Two of these posts stand at the front of each gym rack, 600 a year in all, leaning back 7 degrees from a flat base rail 90 mm wide. Heights here run along the post from the point where its centre line meets the rail. A toothed plate lies against the side facing the middle of the machine, held by M10 bolts on the centre line at 520, 1020, 1520 and 2020 mm; at worst a parked bar brings 1.5 kN down and 0.9 kN to the rear through it, anywhere along its length. A safety latch pulls it to the rear with 2.7 kN, but its stop pushes the post forward nearly as hard about 80 mm lower. A steel track 10 mm wide is welded to the rear face from 220 to 1840 mm, 25 mm off the centre line, and a horizontal tube 90 mm wide is welded to that face between 2119 and 2169 mm.

The rearward pull at mid-height governs: 900 N on a span of about 2.1 m gives 470 Nm. In 90 x 50 x 3 tube with the 50 mm side fore and aft that is about 35 MPa, far below the yield of S355, so a thicker wall would only add mass. The 90 mm face matches the rail and gives the track a flat seat off centre.

The post is sawn, square at the top and at 7 degrees at the foot, so that it sits flat on the rail for welding. It is 2182 mm long, which leaves 13 mm above the horizontal tube for the weld. The four 11 mm bolt holes go straight across both side walls on the centre line, where bending stress is lowest. A plug closes the top, and the post is powder-coated after welding.

The part in CadQuery (millimetres):

```python
"""Front upright."""

import math

import cadquery as cq

TUBE_W, TUBE_D, WALL, TUBE_R = 90, 50, 3, 5  # frame tube
HOLE_M10 = 11
LEAN = 7
POST_L = 2182
RACK_BOLTS = [520 + 500 * k for k in range(4)]


def rounded_bar(w, h, r):
    return (
        cq.Workplane("XY", origin=(0, 0, -TUBE_D))
        .rect(w, h)
        .extrude(POST_L + TUBE_D)
        .edges("|Z")
        .fillet(r)
    )


post = rounded_bar(TUBE_W, TUBE_D, TUBE_R).cut(
    rounded_bar(TUBE_W - 2 * WALL, TUBE_D - 2 * WALL, TUBE_R - WALL)
)

# foot, cut to the lean
rise = TUBE_D * math.tan(math.radians(LEAN))
foot = (
    cq.Workplane("YZ")
    .polyline([(-TUBE_D, -rise), (TUBE_D, rise), (TUBE_D, -2 * TUBE_D), (-TUBE_D, -2 * TUBE_D)])
    .close()
    .extrude(TUBE_W, both=True)
)

# holes along x
bolts = (
    cq.Workplane("YZ")
    .pushPoints([(0, s) for s in RACK_BOLTS])
    .circle(HOLE_M10 / 2)
    .extrude(TUBE_W, both=True)
)

result = post.cut(foot).cut(bolts)
```
